Upper structural plate of a folding-arm drone; 50 a year. A second plate lies 24 mm below. Datum: middle line, x toward the tail, mm.

- Arm pivots: 5 mm spigots, 1.9 long, at (-151.2, ±72.8) and (-106.9, ±46.3). Each presses sideways with up to 630 N.
- A clamp screw with a 2.3 neck rides 30.5 from each pivot. Front ones sweep 104° aft from 69.5° off the nose; rear ones 31° inward from 31.4° off the tail. The plate stops both ends.
- M3 posts: (-267, 0), (-199, ±85.5), (-219, 0), (-185, ±51), (-60, ±45.5), (93, ±37).
- Battery box, M3: x -60, -12, 34; y ±32.5.
- Dampers, 6 mm holes: (-154, ±18), (-96, ±18).
- Radios and a controller, M3: (11, 18), (35, 18), (-46, ±20), (-22, ±20).
- Fan, 28 bore, M3 on a 24 square at (70, 8), blows down.
- Hand access to plugs below: 40 x 80 round (-185, 0). Air must also pass further aft.
- Room: x -280 to 110, y ±130.

Everything here is a hole or an edge in one plane, so the plate is routed from 2 mm phenolic laminate. That needs no tooling and leaves the radios unscreened.

The pivots set the thickness. 630 N on a 5 mm spigot 1.9 mm deep is 66 MPa, so the holes are cut to 5 mm, which leaves the spigots only 0.04 mm of play.

The clamp screws run in arc slots 3.2 mm wide. With a 2.3 mm neck, each arm can pass its end position by 0.45 mm at 30.5 mm, about 0.8°, before the slot's end stops it.

A window of 44 x 84 mm with 5 mm corners opens over the plugs. Two smaller windows, 16 x 50 and 14 x 50 mm, let air through. Under the fan there are five 3 mm slots, which keep bars between the four fan screws. The outline is widest, 248 mm, beside the front pivots and narrows to 88 mm near the tail.

CAD program (CadQuery, mm):

```python
"""Frame plate."""

import math

import cadquery as cq

ROTOR_X, FRONT_Y, REAR_Y = 271, 359, 291
FRONT_SWEEP, REAR_SWEEP = 69.5, 31.4  # from the nose, from the tail
FRONT_REACH, REAR_REACH = 310, 450  # fold pivot to rotor axis, along the tube
FRONT_FOLD, REAR_FOLD = 104, 31
M3_CLEAR = 3.2
PLATE = 2
CORNER_R = 2
FRAME_EDGE = [(-274, 20), (-264, 28), (-267, 33.5), (-247, 53.5), (-239, 53.5), (-168, 124), (-150, 123), (-131, 120), (-117, 115), (-108, 101), (-100, 80), (-83, 72), (-67, 70), (-58, 55.8)]
FRAME_TAIL = [(98.5, 44), (102, 32), (99, 24)]
BAY_POSTS = [(-267, 0), (-199, 85.5), (-199, -85.5)]
FRONT_POSTS = [(-219, 0), (-185, 51), (-185, -51)]
REAR_POSTS = [(-60, 45.5), (-60, -45.5), (93, 37), (93, -37)]
FRAME_WAYS, WAY_R = [(-185, 0, 44, 84), (-75, 0, 16, 50), (-4, 0, 14, 50)], 5  # a window over the plugs and fuses, two for air: x, y, length, width
PIVOT_OFFSET, LOCK_R = 12, 30.5
SPIGOT = (5, 1.9)
BOX_SCREW_Y = 32.5
LIP_SCREWS = [(x, side * BOX_SCREW_Y) for x in (-60, -12, 34) for side in (1, -1)]
DAMPER_HOLE = 6
PILOT_X = -125
PILOT_DAMPERS = (29, 18)
UNITS = {"Control receiver": ((36, 22, 10), (23, 18), [0]), "Telemetry radio": ((36, 20, 9), (-34, 20), [0]), "Gimbal controller": ((36, 20, 9), (-34, -20), [4, -4])}
UNIT_SCREW = 12
VIDEO_AT = (70, 8)
FAN_PITCH = 24
FAN_SLOTS, FAN_SLOT = [(0, 27), (5, 25), (-5, 25), (10, 17), (-10, 17)], 3  # y and length of each


def both_sides(half):
    """The whole outline from its half at +y."""
    return [(x, -y) for x, y in half] + half[::-1]


def square(pitch, x=0, y=0):
    return [(x + a * pitch / 2, y + b * pitch / 2) for a in (1, -1) for b in (1, -1)]


ARMS = [
    ("front left", (-ROTOR_X, -FRONT_Y), 180 + FRONT_SWEEP, FRONT_REACH, 1, FRONT_FOLD),
    ("front right", (-ROTOR_X, FRONT_Y), 180 - FRONT_SWEEP, FRONT_REACH, -1, FRONT_FOLD),
    ("rear left", (ROTOR_X, -REAR_Y), -REAR_SWEEP, REAR_REACH, 1, REAR_FOLD),
    ("rear right", (ROTOR_X, REAR_Y), REAR_SWEEP, REAR_REACH, -1, REAR_FOLD),
]
PIVOTS = [
    (cq.Location((x, y, 0)) * cq.Location((0, 0, 0), (0, 0, 1), heading) * cq.Location((-reach, side * PIVOT_OFFSET, 0))).toTuple()[0][:2]
    for _, (x, y), heading, reach, side, _ in ARMS
]
TRAY_DAMPERS = [(PILOT_X + a * PILOT_DAMPERS[0], b * PILOT_DAMPERS[1]) for a in (1, -1) for b in (1, -1)]
UNIT_SCREWS = [(UNIT_SCREW, 0), (-UNIT_SCREW, 0)]
CANOPY_UNIT_SCREWS = [(x + u, y) for _, (x, y), _ in UNITS.values() for u, _ in UNIT_SCREWS]
FAN_SCREWS = square(FAN_PITCH, *VIDEO_AT)


def outline(half, radius=CORNER_R):
    points = both_sides(half)
    return cq.Sketch().polygon(points + points[:1]).vertices().fillet(radius)


def fold_slot(pivot, heading, sweep, width):
    """The clamp screw runs in this; its ends stop the arm."""

    def at(radius, angle):
        a = math.radians(angle)
        return (pivot[0] + radius * math.cos(a), pivot[1] + radius * math.sin(a))

    inner, outer = LOCK_R - width / 2, LOCK_R + width / 2
    middle, end = heading + sweep / 2, heading + sweep
    return (
        cq.Workplane("XY")
        .moveTo(*at(outer, heading))
        .threePointArc(at(outer, middle), at(outer, end))
        .tangentArcPoint(at(inner, end), relative=False)
        .threePointArc(at(inner, middle), at(inner, heading))
        .tangentArcPoint(at(outer, heading), relative=False)
        .close()
        .extrude(PLATE)
    )


part = cq.Workplane("XY").placeSketch(outline(FRAME_EDGE + FRAME_TAIL)).extrude(PLATE)

for pivot, (_, _, heading, _, side, fold) in zip(PIVOTS, ARMS):
    part = part.cut(fold_slot(pivot, heading, side * fold, M3_CLEAR))

for x, y, length, width in FRAME_WAYS:
    way = (
        cq.Workplane("XY", origin=(x, y, 0))
        .box(length, width, PLATE, centered=(True, True, False))
        .edges("|Z")
        .fillet(WAY_R)
    )
    part = part.cut(way)

for y, length in FAN_SLOTS:
    slot = (
        cq.Workplane("XY", origin=(VIDEO_AT[0], VIDEO_AT[1] + y, 0))
        .slot2D(length, FAN_SLOT)
        .extrude(PLATE)
    )
    part = part.cut(slot)

for points, diameter in [
    (BAY_POSTS + FRONT_POSTS + REAR_POSTS + CANOPY_UNIT_SCREWS + FAN_SCREWS + LIP_SCREWS, M3_CLEAR),
    (PIVOTS, SPIGOT[0]),
    (TRAY_DAMPERS, DAMPER_HOLE),
]:
    part = part.cut(cq.Workplane("XY").pushPoints(points).circle(diameter / 2).extrude(PLATE))

result = part
```
